Design the plunger button of a pipette. It is pushed to measure and turned to set the volume.

Heights are from its foot.
- A knurled steel spigot, 3.6 mm in diameter, enters from below. Its end must bear at 10.0 mm, since this sets the volume.
- The foot passes holes of 7.2 mm and lands on a nut as an end stop.
- At 7.0 mm, a shoulder strikes a stop ring with a 7.2 mm hole, inside a 9.3 mm bore.
- Above that it slides in a nylon bush, 9.2 mm at its narrowest. At full push the bush's top stands at 32.7 mm, or up to 33.4 mm after calibration; nothing wider may reach it.
- A coloured cap sits with its mouth at 34.8 mm: bore 13.44 mm, 4.6 mm deep. It has an inner bead 0.33 mm high, 0.9 to 2.1 mm above its mouth, and under its ceiling a cross blade 1.2 mm thick and 1.9 mm deep.
- 35 N, 40 N mm; ethanol wipes; 50,000 a year.

The button slides in nylon thousands of times, so it is acetal, which runs well against it. The mould splits lengthwise, so the 9 mm stem needs no draft and keeps 0.1 mm of play per side at the bush's narrowest point, at every height. A core enters from each end.

The lower core forms a 3.54 mm hole, 10 mm deep, which grips the knurl by 0.06 mm. Its floor, not the press force, sets the height. The upper core hollows the stem, leaving a 2 mm floor and stem walls of about 1.5 to 1.8 mm, which sink less than a solid stem would.

Outside, a 6.8 mm foot steps out to the 9 mm stem at 7.0 mm. This shoulder takes 35 N on 23 mm²: 1.5 MPa. The stem stays at 9 mm up to 33.4 mm, then flares to a 13.4 mm head. The head has a groove 0.4 mm deep for the cap's bead, and a slot 1.35 mm wide in which the blade drives.

The model, in FreeCAD:

```python
"""Button."""

import FreeCAD as App
import Part
from FreeCAD import Vector

LEAD = 1.6
UL_A_TURN = 10
UL_MIN = 5
UL_SET = 24
UL_OVER = 2
STROKE = UL_SET * LEAD / UL_A_TURN
SINK = (UL_SET - UL_MIN + UL_OVER) * LEAD / UL_A_TURN
BLOW_OUT = 3
WEB = 87
WEB_T = 2
STEM_D = 9
HEAD_D = 13.4
CAP_Z = 125.2
CAP_H = 6
HEAD_H, BLADE = 4.6, (1.2, 1.9)  # the head inside the cap; thickness and depth of the cap's driving blade
BEAD = (0.9, 2.1, 0.33)  # the cap's snap bead: foot, top, depth. Both flanks are ramps, so that it strips off its core
SPIGOT_D = 3.6
SPIGOT_L = 10
SPIGOT_GRIP = 0.06
BUTTON_FOOT = WEB + SINK
SPRING_SEAT = WEB + WEB_T
STOP_FOOT = SPRING_SEAT + BLOW_OUT
STOP_FLANGE = 1.5
BUTTON_SHOULDER = STOP_FOOT + STOP_FLANGE + STROKE
FOOT_D = 6.8


def outline(*points):
    """A face through the points: (radius, z) for a revolve."""
    corners = [Vector(0, radius, z) for radius, z in points]
    return Part.Face(Part.makePolygon(corners + corners[:1]))


def revolve(face):
    """A full turn about the z axis."""
    return face.revolve(Vector(0, 0, 0), Vector(0, 0, 1), 360)


def button_room():
    # The spigot's hole, whose floor sets the button's height, and the coring above it
    top, bore, well = CAP_Z + HEAD_H - BUTTON_FOOT, (SPIGOT_D - SPIGOT_GRIP) / 2, SPIGOT_L + 2
    return [
        revolve(outline((0, 0), (bore + 0.25, 0), (bore, 0.5), (bore, SPIGOT_L), (0, SPIGOT_L))),
        revolve(outline((0, well), (2.2, well), (2.7, well + 0.5), (3, top - 4.8), (4.5, top - 3.3), (4.6, top), (0, top))),
    ]


shoulder, head = BUTTON_SHOULDER - BUTTON_FOOT, CAP_Z - BUTTON_FOOT
r, big, top = STEM_D / 2, HEAD_D / 2, head + HEAD_H
lo, hi = head + BEAD[0], head + BEAD[1]  # the groove for the cap's bead
button = revolve(outline((0, 0), (FOOT_D / 2 - 0.2, 0), (FOOT_D / 2, 0.4), (FOOT_D / 2, shoulder), (r, shoulder), (r, head - 1.4), (big - 0.5, head - 0.4), (big, head - 0.2), (big, lo),
                         (big - 0.4, lo + 0.3), (big - 0.4, hi - 0.4), (big, hi), (big, top - 1), (big - 0.4, top), (0, top)))
for room in button_room():
    button = button.cut(room)

# the cap's blade drives in this slot
slot_w = BLADE[0] + 0.15
button = button.cut(Part.makeBox(slot_w, 20, CAP_H, Vector(-slot_w / 2, -10, top - BLADE[1] - 0.2)))

result = button.removeSplitter()
Part.show(result)
```
